An open toothed belt drives a carriage, and both its ends have to be held at the carriage's side. Please design the toothed piece that lies between carriage and belt. A flat plate presses on the belt's back from outside.

The carriage offers a flat face with two M4 threads, 5 mm to either side of its middle; the screws pass through plate and jaw. The belt is a T5, 15 mm wide: pitch 5 mm, teeth 1.2 mm high, 1.8 mm wide at the tip and 2.65 mm at the root, on a back 1.0 mm thick. The teeth point at the carriage. To run straight to the pulleys, the belt must lie with its tooth roots 4.3 mm from the carriage's face. The two ends stop 20 mm apart, centred on the carriage.

Either end may pull with up to 300 N. There are 50 mm of room to each side of the middle. One per axis, 1,000 axes a year.

The teeth should carry the pull, and the plate should only keep them from climbing out. Seven grooves for each end share 300 N at 43 N a tooth. With the 20 mm gap this makes a bar 90 mm long and 15 mm wide, as wide as the belt.

The bar is 4.3 mm thick, which puts the belt in line with the pulleys. The grooves are 2 mm wide at the bottom for the 1.8 mm tip, open to 3 mm at the mouth, and 1.3 mm deep, 0.1 mm more than the tooth's height. Once the plate is down, belt and room are both 2.2 mm, so the tooth can just reach the bottom but isn't squeezed against it.

A boss 18 mm long fills the gap between the belt's ends and stands 0.9 mm above the grooved face. The belt's back is 1.0 mm thick, so the plate nips it by 0.1 mm and then lands on the boss. The screws can be tightened fully without crushing the belt.

All grooves run straight across, which suits milling from 6061-T6. Tumbling takes off the burrs that would cut the belt.

The part in FreeCAD (millimetres):

```python
"""Belt jaw. Lying on its back; the belt's teeth go into its grooves."""

import math
import FreeCAD as App
import Part
from FreeCAD import Vector

CLEAR = {3: 3.4, 4: 4.5}
BELT_PITCH = 5
BELT_W = 15
PULLEY_D = 24.6
BELT_GAP, JAW_TEETH, JAW_GROOVE_W, JAW_GROOVE_TOP, JAW_GROOVE_H, JAW_BOSS_L, JAW_BOSS_H = 20, 7, 2, 3, 1.3, 18, 0.9
JAW_L = BELT_GAP + 2 * JAW_TEETH * BELT_PITCH
JAW_GROOVE_XS = [side * (BELT_GAP / 2 + (k + 0.5) * BELT_PITCH) for side in (-1, 1) for k in range(JAW_TEETH)]
CLAMP_XS = (-5, 5)
WEB_Y = 8

top, w, mouth = PULLEY_D / 2 - WEB_Y, JAW_GROOVE_W / 2, JAW_GROOVE_TOP / 2
knee = (mouth - w) / math.tan(math.radians(30))

jaw = Part.makeBox(JAW_L, BELT_W, top, Vector(-JAW_L / 2, -BELT_W / 2, 0))
boss = Part.makeBox(JAW_BOSS_L, BELT_W, top + JAW_BOSS_H, Vector(-JAW_BOSS_L / 2, -BELT_W / 2, 0))
jaw = jaw.fuse(boss).removeSplitter()

profile = [(-mouth, 0), (-w, -knee), (-w, -JAW_GROOVE_H), (w, -JAW_GROOVE_H), (w, -knee), (mouth, 0), (-mouth, 0)]
wire = Part.makePolygon([Vector(x, -BELT_W / 2, top + z) for x, z in profile])
groove = Part.Face(wire).extrude(Vector(0, BELT_W, 0))
grooves = [groove.translated(Vector(x, 0, 0)) for x in JAW_GROOVE_XS]
holes = [Part.makeCylinder(CLEAR[4] / 2, top + JAW_BOSS_H + 2, Vector(x, 0, -1)) for x in CLAMP_XS]
jaw = jaw.cut(grooves + holes).removeSplitter()

result = jaw
Part.show(result)
```
